Operators read a breaker's state through a window 32 wide and 21 high. Behind it we need an indicator with one field for open and one for closed, which also turns the auxiliary switch. It sits on the switch's 8 mm spindle, flatted 3 from its centre, whose axis lies level with the window and 35 behind the pane. The spindle's end has an M4 thread. A 2 mm thick link with a 5.2 mm eye drives the indicator through 53 degrees at a radius of 42. When open, the eye stands almost straight behind the axis and the spindle's flat faces up; closing swings the eye down. Measured from the link's near face, the spindle ends 20 in, and the window spans from 4 to 36 in. The stroke is sudden and repeats 10,000 times. Annual quantity is 1,500.

Drum, crank and hub make one moulding in PA6 with 30% glass, stiff enough for the sudden stroke and light enough not to load the link.

The drum has a radius of 32 mm, 3 mm short of the pane. Seen straight on, the window shows about 38 degrees of it. Two fields of 54 degrees fill it in either state, so the drum spans 108 degrees. It is 35 mm wide behind a 3 mm side plate, and so covers the window's full width.

With one colour and no marks, the drum would look the same in the window open and closed, so it is pad-printed with two-part ink after moulding. The moulding is green: the upper 54 degrees, as it stands when open, stay so and get a white O. The lower 54 get a white ground, then red that leaves a white I. The signs are 12 mm high. They are centred 24 and 77 degrees from the drum's upper edge and 20 mm in from the link's near face, where the window shows them.

The side plate carries an arm with a 5 mm pin at 42 mm, grooved for a clip that keeps the link on. The pin is cored with a 2 mm hole to avoid a thick lump. The hub's flatted socket takes the torque, and an M4 screw through its closed end draws it onto the spindle. Socket and drum are drafted about half a degree, and two slides form the pin's groove.

The model, in FreeCAD:

```python
"""State flag. A drum sector on the auxiliary switch's flatted spindle, drawn open: the spindle's axis is the z axis, x points to the window and y up.
z = 0 is the face toward its link, 0.3 in from the link's near face; the drum lies at negative z."""

from math import acos, asin, atan2, cos, degrees, dist, radians, sin, tan
import FreeCAD as App
import Part
from FreeCAD import Vector


def polar(centre, radius, angle):
    return (centre[0] + radius * cos(radians(angle)), centre[1] + radius * sin(radians(angle)))


def heading(a, b):
    return degrees(atan2(b[1] - a[1], b[0] - a[0]))


def meet(a, ra, b, rb, side):
    """The point ra from a and rb from b, left (1) or right (-1) of the way from a to b."""
    d = dist(a, b)
    return polar(a, ra, heading(a, b) + side * degrees(acos((ra * ra + d * d - rb * rb) / (2 * ra * d))))


def seen_from(origin, point, turn=0):
    """A point in the coordinates of a piece that lies at origin, turned by turn."""
    return polar((0, 0), dist(origin, point), heading(origin, point) - turn)


O = (0, 0)
RUNNING = 0.05
END_PLAY = 0.3
SIDE_PLAY = 0.2
M4 = 4
CLIPS = {5: (4, 9, 0.7), 6: (5, 11, 0.7), 8: (6, 12, 0.7), 10: (8, 16, 1), 12: (9, 18.5, 1.1), 16: (12, 23, 1.3)}  # DIN 6799, by shaft: groove, outside, thickness
STATE_WINDOW = (7, 362)
GAP, WIPE = 11, 4
MAIN = (172, 132)
PIVOT = (70, 43)
LEVER_REAR = 70
LEVER_FRONT = 102
POLE_CRANK = 36
POLE_LINK = 65
DRIVE_CRANK = 55
DRIVE_LINK = 87
ROCKER = (172, 218)
ROCKER_ARM = 66
LEVER_TILT = degrees(asin((GAP + WIPE) / 2 / LEVER_REAR))
LEVER_PIN, LEVER_PIN_SHUT = (polar(PIVOT, LEVER_FRONT, a) for a in (LEVER_TILT, -LEVER_TILT))
CRANK_PIN, CRANK_PIN_SHUT = (meet(MAIN, POLE_CRANK, p, POLE_LINK, 1) for p in (LEVER_PIN, LEVER_PIN_SHUT))
MAIN_TURN = heading(MAIN, CRANK_PIN) - heading(MAIN, CRANK_PIN_SHUT)
DRIVE_PIN, DRIVE_PIN_SHUT = (polar(MAIN, DRIVE_CRANK, a) for a in (MAIN_TURN / 2, -MAIN_TURN / 2))
ROLLER, ROLLER_SHUT = (meet(ROCKER, ROCKER_ARM, p, DRIVE_LINK, 1) for p in (DRIVE_PIN, DRIVE_PIN_SHUT))
LINK_TURN = heading(ROLLER, DRIVE_PIN)
HORN = seen_from(ROLLER_SHUT, (292, 232), heading(ROLLER_SHUT, DRIVE_PIN_SHUT))
HORN_PIN = polar(ROLLER, dist(O, HORN), LINK_TURN + heading(O, HORN))
STATE_FLAG, FLAG_ARM, FLAG_LINK, FLAG_LINK_X = (280, STATE_WINDOW[1]), 42, 106, 27
FLAG_R, FLAG_HUB, FLAG_T, VANE_T, VANE_DRAFT, FLAG_PIN_D, FLAG_LINK_T = 32, 22, 3, 2.4, 0.6, 5, 2
SPINDLE_D = 8
SPINDLE_END = 7
FLAG_PIN = meet(STATE_FLAG, FLAG_ARM, HORN_PIN, FLAG_LINK, -1)


def two_arcs(first, second, z):
    """A closed wire at height z: two arcs through three points each, and the lines between them."""
    first, second = ([Vector(*p, z) for p in points] for points in (first, second))
    return Part.Wire([
        Part.Arc(*first).toShape(),
        Part.LineSegment(first[2], second[0]).toShape(),
        Part.Arc(*second).toShape(),
        Part.LineSegment(second[2], first[0]).toShape(),
    ])


def arm(a, ra, b, rb, z):
    """Two round ends and the tangents between them."""
    way, spread = heading(a, b), degrees(acos((ra - rb) / dist(a, b)))
    first = (polar(a, ra, way + spread), polar(a, -ra, way), polar(a, ra, way - spread))
    second = (polar(b, rb, way - spread), polar(b, rb, way), polar(b, rb, way + spread))
    return two_arcs(first, second, z)


def sector(inner, outer, start, end, z, inset=0):
    """Part of a ring, between two angles, with all its sides moved in by inset."""
    inner, outer = inner + inset, outer - inset
    turn_in, turn_out = (degrees(asin(inset / r)) for r in (inner, outer))
    first = [polar(O, outer, a) for a in (start + turn_out, (start + end) / 2, end - turn_out)]
    second = [polar(O, inner, a) for a in (end - turn_in, (start + end) / 2, start + turn_in)]
    return two_arcs(first, second, z)


def boss(d, z0, z1, at=O):
    return Part.makeCylinder(d / 2, z1 - z0, Vector(*at, z0))


def clip_groove(d, z, at=O):
    """The groove for a DIN 6799 clip that lies from z upward."""
    top = z + CLIPS[d][2] + RUNNING
    return boss(d + 1, z, top, at).cut(boss(CLIPS[d][0], z, top, at))


def spindle_section(d, z):
    r = d / 2
    angle = degrees(asin((r - 1) / r))
    left, bottom, right = (Vector(*polar(O, r, a), z) for a in (180 - angle, 270, angle))
    return Part.Wire([Part.Arc(left, bottom, right).toShape(), Part.LineSegment(right, left).toShape()])


pin, pin_l, span, vane_l, hub, (big_end, small_end), socket = seen_from(STATE_FLAG, FLAG_PIN), 5.5, (-84, 24), 35, 7, (9, 6), SPINDLE_D + 0.45

plate = Part.Face(sector(hub, FLAG_R, *span, -FLAG_T)).extrude(Vector(0, 0, FLAG_T))
lever = Part.Face(arm(O, big_end, pin, small_end, -FLAG_T)).extrude(Vector(0, 0, FLAG_T))
# Moulded green and then printed: a white O at 0 degrees, and from -30 down a red field with a white I at -53
vane = Part.makeLoft([
    sector(FLAG_R - VANE_T, FLAG_R, *span, -FLAG_T),
    sector(FLAG_R - VANE_T, FLAG_R, *span, -FLAG_T - vane_l, vane_l * tan(radians(VANE_DRAFT))),
], True, True)
sleeve = Part.makeCone(hub - 0.2, hub, FLAG_HUB - FLAG_T, Vector(0, 0, -FLAG_HUB))
part = plate.fuse(lever).removeSplitter()
part = part.multiFuse([vane, sleeve, boss(FLAG_PIN_D, 0, pin_l, pin)]).removeSplitter()

part = part.cut(boss(FLAG_PIN_D - FLAG_T, -FLAG_T, FLAG_T / 2, pin))
part = part.cut(clip_groove(FLAG_PIN_D, FLAG_LINK_T + 2 * END_PLAY, pin))
socket_l = FLAG_LINK_X - END_PLAY - SPINDLE_END
part = part.cut(Part.makeLoft([
    spindle_section(socket, 0),
    spindle_section(socket - 2 * socket_l * tan(radians(0.55)), -socket_l),
], True, True))
part = part.cut(boss(M4 + 2 * SIDE_PLAY, -FLAG_HUB - 1, 0))

result = part
Part.show(result)
```
